- Backbone of a moving-coil meter: it holds magnet, iron ring and both bearings in line.
- Datum: rotor axis on the case floor, z forward, x across, y up.
- Case: screw bosses for 2.2 mm screws at (±17, 0); behind the floor a bore of at least 19.5 mm, 25.5 mm deep.
- Magnet block 10 x 3 x 10 mm (x, y, z), centred at z = -7, between two pole shoes that form an 11.8 mm cylinder.
- Iron ring: 16 mm bore, 19 mm outside, from z = 0 to -14, pushed on from behind.
- Coil: its sides, 3.1 mm wide, swing 52° to each side of upright between shoes and ring. Its rear end passes up to 1.5 mm behind the magnet.
- Front bearing bridge: seats at z = 3.2, M2 screws at (±11.5, 0).
- Rear bearing: M1.6 screw on the axis, inner end at z = -17.2. An insulated 2 mm terminal sits 3.8 mm below it.
- Parts carried: about 20 g. 2,000 a year.

The frame must reach through the magnetic gap without disturbing field or coil. Zinc is not magnetic, and it die casts this small, branched shape in one piece.

Two posts, 2.8 mm wide, run back on the left and right of the axis. The coil's sides stay about 25° away from that line, and the posts fill only 12° of it. The magnet fits between them with 0.1 to 0.2 mm at each end and rests on two small ribs. The pole shoes overlap the posts' sides, which keeps the magnet from twisting. Outside, the posts centre the iron ring with 0.06 mm play at the front, where it stops against the ears.

Behind the coil a 2 mm thick sole joins the posts and takes the rear bearing and the terminal. In front, 1.5 mm ears carry the case screws, and 5 mm pads rise to the bridge.

The posts and the room between them have draft along the axis, and the die opens in one direction without slides. The holes are drilled and tapped afterwards in one jig, which sets the bearing true to the bridge's screws.

The model, in CadQuery:

```python
"""Movement frame. The case floor lies at z = BASE_T, so each z here is 1.5 mm more than in the brief."""

import math

import cadquery as cq

DRAFT, LOW_DRAFT = 1, 0.6
M2_CLEAR = 2.4
BASE_T = 1.5
EAR_X = 17
MAGNET_L = 10
MAGNET_ROOM = 10.2
SHOE_D = 11.8
RING_D = 19
RING_T = 1.5
RING_L = 14
FORMER = (13.5, 12, 0.7)
COIL_T = 0.5
COIL_Z = BASE_T - RING_L / 2
COIL_END = FORMER[1] / 2 + COIL_T
SPRING_R = 3.4
JEWEL_SEAT = 3.7
JEWEL_D = 1.6
POST_W, EAR_T, EAR_W, PAD_X, SOLE_T = 2.8, 1.5, 5, 11.5, 2
BRIDGE_Z = COIL_Z + COIL_END + JEWEL_SEAT
SOLE_Z = COIL_Z - COIL_END - JEWEL_SEAT
ANCHOR_D = 2
ANCHOR_PIN = 0.8
ANCHOR_Y = -SPRING_R - ANCHOR_PIN / 2


def lean(height, draft):
    """How far a drafted wall moves in over a height."""
    return height * math.tan(math.radians(draft))


def drafted_block(length, width, z0, z1, draft):
    """A block, length by width at z0, that narrows towards z1."""
    inset = 2 * lean(abs(z1 - z0), draft)
    return (
        cq.Workplane("XY", origin=(0, 0, z0))
        .rect(length, width)
        .workplane(offset=z1 - z0)
        .rect(length - inset, width - inset)
        .loft(ruled=True)
    )


def drafted_rod(r0, r1, z0, z1, x=0):
    """A cone along z, from the upper end z0 down to z1."""
    return cq.Workplane(
        obj=cq.Solid.makeCone(r0, r1, z0 - z1, cq.Vector(x, 0, z0), cq.Vector(0, 0, -1))
    )


def frame_room():
    """The room between the frame's posts, with the ribs that carry the magnet."""
    seat = COIL_Z - MAGNET_L / 2
    upper = drafted_block(MAGNET_ROOM, SHOE_D, seat, seat + 20, -LOW_DRAFT)
    lower = drafted_block(MAGNET_ROOM, SHOE_D, seat, SOLE_Z, DRAFT)
    for x in (-MAGNET_ROOM / 2, MAGNET_ROOM / 2):
        lower = lower.cut(drafted_rod(0.8, 0.8 + lean(seat - SOLE_Z, DRAFT), seat, SOLE_Z, x))
    return upper.union(lower)


def frame_sole():
    return (
        cq.Workplane("XY", origin=(0, 0, SOLE_Z - SOLE_T))
        .center(0, ANCHOR_Y / 2)
        .slot2D(abs(ANCHOR_Y) + EAR_W, EAR_W, 90)
        .extrude(SOLE_T)
    )


def frame_casting():
    bottom = SOLE_Z - SOLE_T
    post_r = RING_D / 2 - RING_T - 0.06
    posts = drafted_block(RING_D, POST_W, BASE_T, bottom, LOW_DRAFT).intersect(
        drafted_rod(post_r, post_r - lean(BASE_T - bottom, LOW_DRAFT), BASE_T, bottom)
    )

    base = cq.Workplane("XY", origin=(0, 0, BASE_T))
    bar = base.rect(2 * PAD_X, POST_W).extrude(EAR_T)
    ears = (
        base.rarray(PAD_X + EAR_X, 1, 2, 1)
        .slot2D(EAR_X - PAD_X + EAR_W, EAR_W)
        .extrude(EAR_T)
    )
    pads = base.pushPoints([(-PAD_X, 0), (PAD_X, 0)]).circle(EAR_W / 2).extrude(BRIDGE_Z - BASE_T)

    return posts.union(frame_sole()).union(bar).union(ears).union(pads).cut(frame_room())


frame = frame_casting()
top = cq.Workplane("XY", origin=(0, 0, BRIDGE_Z))
for d, places in (
    (M2_CLEAR, [(-EAR_X, 0), (EAR_X, 0)]),
    (2, [(-PAD_X, 0), (PAD_X, 0)]),
    (JEWEL_D, [(0, 0)]),
    (ANCHOR_D, [(0, ANCHOR_Y)]),
):
    frame = frame.copyWorkplane(top).pushPoints(places).hole(d)

result = frame
```
